- The moving table of a motorized linear stage; 200 a year.
- Datum: table centre (x across, y along), heights from the stage's mounting face. The top is at 35.
- Two rails, 100 x 8.3 x 8 mm: tops at height 22, backs at x = ±44, M4 threads at x = ±40.5, four at 25 mm pitch. One must be pushed inward to preload the rollers.
- The fixed bed reaches height 22 between the rails, and 13.5 under and outside them.
- Nut carrier: 27 mm wide, top at 27, y = -46 to -28, M4 threads at (±9.5, -40). The nut's axis is at height 18. Its flange, 27 mm wide and 16.4 mm high, reaches y = -20.5 with its screw heads; the rest, 16 mm across, reaches y = -9.
- At the upper stop the table passes over a 15 mm coupling and a 22 mm gearhead, both at height 18, from y = 12 onward.
- Buffers, 8 mm across and 6 mm long, stand 2.5 mm out of each end at x = -20, height 28.
- On top: M4 on a 50 mm square and a 92 mm circle.
- Loads: 200 N down, 100 N sideways, 380 N at a buffer.

The table has to hold two rails parallel and still pass over the drive. It is milled from 6061-T6, 100 x 100 mm and 20.5 mm deep over its skirts, with both rail seats cut in one clamping.

The left rail bears on its skirt. Behind the right one is a 0.3 mm gap, and four M4 threads through that skirt take the preload screws, each opposite a rail screw. The ceiling, at 22.5 mm, clears the bed by 0.5 mm.

A round relief of 12 mm radius runs from y = -26 to the upper end. It clears the gearhead by 1 mm and leaves 5 mm of metal above, enough for an M4 thread. The hole at (0, 46) breaks through there, so a screw may enter it by 5 mm at most: at 6 mm it meets the gearhead at the upper stop. A pocket at height 27 seats the nut carrier.

Rail and carrier screws go in from the top with sunk heads, so fixtures lie flat. The buffers' pockets are 9 mm wide and 3.5 mm deep. The finish is anodised.

The part in build123d (millimetres):

```python
"""Carriage. x across, y along, z the height."""

from build123d import *

PITCH = {2: 0.4, 2.5: 0.45, 3: 0.5, 4: 0.7, 6: 1}
CLEAR = {2.5: 2.9, 3: 3.4, 4: 4.5, 6: 6.6}
CBORE_D, CBORE_DEPTH = 7.5, 5.5  # for an M4 cap screw
EDGE = 0.5  # chamfer on the top edges; the corners' radius is twice this
WIDTH = 100
SEAT_H = 14
CHANNEL_W = 28.5
AXIS_H = 18  # screw, motor and rollers
PAIR_W, RAIL_W, RAIL_T, RAIL_BACK = 18, 8.3, 8, 3.5
RAIL_PITCH = 25
SHORT_RAIL_L = 100
ROLLER_X = 35
SKIRT_X = ROLLER_X + PAIR_W / 2
SHORT_RAIL_X = SKIRT_X - RAIL_BACK
CARRIAGE_L = 100
TABLE_H = 35
RAIL_TOP_H = SEAT_H + RAIL_T
SKIRT_H, CEILING_H = 14.5, 22.5
PRELOAD_GAP = 0.3
RELIEF_R = 12  # passes over the gearhead
RELIEF_END_Y, RELIEF_END_R = -26, 8
POCKET_H, POCKET_END_Y, POCKET_R = 27, -14, 6.5  # seat of the nut bracket
TABLE_SQUARE, TABLE_CIRCLE, TABLE_THREAD, TABLE_MOUTH = 50, 92, 8, 4.8  # M4 holes
BRACKET_SCREW_X, BRACKET_SCREW_Y = 9.5, -40
BUTTON_CBORE_D, BUTTON_CBORE_DEPTH = 9.5, 3
BUFFER_L = 6
BUFFER_OUT = 2.5
BUFFER_X, BUFFER_H, BUFFER_POCKET_D = -20, 28, 9
BUFFER_DEPTH = BUFFER_L - BUFFER_OUT
UP = (Align.CENTER, Align.CENTER, Align.MIN)
DOWN = (Align.CENTER, Align.CENTER, Align.MAX)
SIDES = (-1, 1)


def row(count, pitch):
    """Evenly spaced places about zero."""
    return [(k - (count - 1) / 2) * pitch for k in range(count)]


SHORT_RAIL_YS = row(SHORT_RAIL_L // RAIL_PITCH, RAIL_PITCH)
SHORT_RAIL_HOLES = [(s * SHORT_RAIL_X, y) for s in SIDES for y in SHORT_RAIL_YS]
SQUARE_HOLES = [(x, y) for x in row(2, TABLE_SQUARE) for y in row(2, TABLE_SQUARE)]
SIDE_HOLES = [(x, 0) for x in row(2, TABLE_CIRCLE)]
BAR_HOLES = [(0, y) for y in row(2, TABLE_CIRCLE)]
BRACKET_HOLES = [(s * BRACKET_SCREW_X, BRACKET_SCREW_Y) for s in SIDES]


def drill_depth(d, thread):
    """A blind tapped hole is drilled three pitches past its thread."""
    return thread + 3 * PITCH[d]


def sink(d, depth):
    """A flat-bottomed hole down from each current location."""
    Cylinder(d / 2, depth, align=DOWN, mode=Mode.SUBTRACT)


def countersink(d):
    """A 90 degree mouth at each current location."""
    Cone(d / 4, d / 2, d / 4, align=DOWN, mode=Mode.SUBTRACT)


def tapped(d, thread):
    """A blind tapped hole down from each current location."""
    sink(d, thread)
    sink(d - PITCH[d], drill_depth(d, thread))


def facing(origin, normal):
    """A location on a face, with z pointing out of it."""
    return Plane(origin, z_dir=normal).location


right, seat = SKIRT_X + PRELOAD_GAP, SKIRT_X - RAIL_W
with BuildPart() as relief:
    with Locations(facing((0, RELIEF_END_Y, AXIS_H), (0, 1, 0))):
        Cylinder(RELIEF_R, CARRIAGE_L, align=UP)
    fillet(relief.edges().filter_by(GeomType.CIRCLE).sort_by(Axis.Y)[0], RELIEF_END_R)
with BuildPart() as carriage:
    with BuildSketch(Plane.XY.offset(SKIRT_H)):
        RectangleRounded(WIDTH, CARRIAGE_L, 2 * EDGE)
    extrude(amount=TABLE_H - SKIRT_H)
    chamfer(carriage.edges().group_by(Axis.Z)[-1], EDGE)
    with BuildSketch(Plane.XZ):
        Polygon((-SKIRT_X, SKIRT_H), (right, SKIRT_H), (right, RAIL_TOP_H), (seat, RAIL_TOP_H), (seat, CEILING_H),
                (-seat, CEILING_H), (-seat, RAIL_TOP_H), (-SKIRT_X, RAIL_TOP_H), align=None)
    extrude(amount=CARRIAGE_L, both=True, mode=Mode.SUBTRACT)
    with BuildSketch(Plane.XY.offset(POCKET_H)):
        with Locations((0, POCKET_END_Y - CARRIAGE_L / 2)):
            RectangleRounded(CHANNEL_W, CARRIAGE_L, POCKET_R)
    extrude(amount=CEILING_H - POCKET_H, mode=Mode.SUBTRACT)
    add(relief.part, mode=Mode.SUBTRACT)
    with Locations((0, 0, TABLE_H)):
        with Locations(*SHORT_RAIL_HOLES):
            sink(CLEAR[4], TABLE_H - RAIL_TOP_H)
            sink(CBORE_D, CBORE_DEPTH)
        with Locations(*BRACKET_HOLES):
            sink(CLEAR[4], TABLE_H - POCKET_H)
            sink(BUTTON_CBORE_D, BUTTON_CBORE_DEPTH)
        with Locations(*SQUARE_HOLES, *SIDE_HOLES):
            tapped(4, TABLE_THREAD)
            countersink(TABLE_MOUTH)
        with Locations(*BAR_HOLES):
            sink(4, TABLE_H - POCKET_H)
            countersink(TABLE_MOUTH)
    with Locations(*[facing((WIDTH / 2, y, AXIS_H), (1, 0, 0)) for y in SHORT_RAIL_YS]):  # preload screws
        sink(4, WIDTH / 2 - right)
    with Locations(*[facing((BUFFER_X, s * CARRIAGE_L / 2, BUFFER_H), (0, s, 0)) for s in SIDES]):
        sink(BUFFER_POCKET_D, BUFFER_DEPTH)

result = carriage.part
```
